A drone's supply box is built from flat 1.5 mm panels on an inner frame. This is the member along each of its four long edges.

- Inside length of the box: 414 mm. Lid or floor meets a side wall at 90°.
- Both panels have 3.4 mm holes for M3 screws, 7 mm from the edge line, at ±112 and ±185 mm from mid-length; a wall that stops short at the door uses fewer.
- The lid closes last. A hand then gets in only by the door end, and the farthest screws are 392 mm from it.
- The other frame members begin 12.5 mm from the edge line.
- The upper two carry the box: the hangers pull up through the lid screws with 95 N at -112 mm and 75 N at +185 mm.
- Cargo slides past, so keep the inside low.
- 240 a year; one piece should serve all four edges.

An inside corner with two flat panels is what stock angle is for. I use 12 x 12 x 1.5 mm in 6063, sawn to 414 mm and drilled in a jig, with no tooling beyond that.

Loose nuts would have to be held blind, at arm's length through the door, so the threads belong in the angle. A thread tapped in 1.5 mm would have only three turns and strip easily in tightening, so each 4.2 mm hole takes an M3 clinch nut.

The two legs have holes at the same four places, so the nuts could run into each other. A nut is 6.3 mm across and stands up to 3 mm from the outer face. With its centre 7 mm from the corner, its near edge is at 3.85 mm, and the two clear by 0.85 mm. The far edge is at 10.15 mm, inside the 12 mm leg.

The pattern is symmetrical about the middle and alike on both legs, so one piece fits all four edges.

The model, in OpenSCAD:

```openscad
// Long angle.

$fn = 96;

BOX_X = 207;
ANGLE = 12;
ANGLE_T = 1.5;
ANGLE_HOLE = 7;
CLINCH_HOLE = 4.2;
LENGTH = 2 * BOX_X;
SCREWS = [-185, -112, 112, 185];
eps = 0.01;

module clinch_hole() {
    translate([0, 0, -eps])
        cylinder(d = CLINCH_HOLE, h = ANGLE_T + 2 * eps);
}

module corner_angle(length, screws) {
    difference() {
        rotate([90, 0, 90])
            linear_extrude(length, center = true)
                polygon([
                    [0, 0], [ANGLE, 0], [ANGLE, ANGLE_T],
                    [ANGLE_T, ANGLE_T], [ANGLE_T, ANGLE], [0, ANGLE]
                ]);
        for (x = screws) {
            translate([x, ANGLE_HOLE, 0])
                clinch_hole();
            translate([x, 0, ANGLE_HOLE])
                rotate([-90, 0, 0])
                    clinch_hole();
        }
    }
}

corner_angle(LENGTH, SCREWS);
```
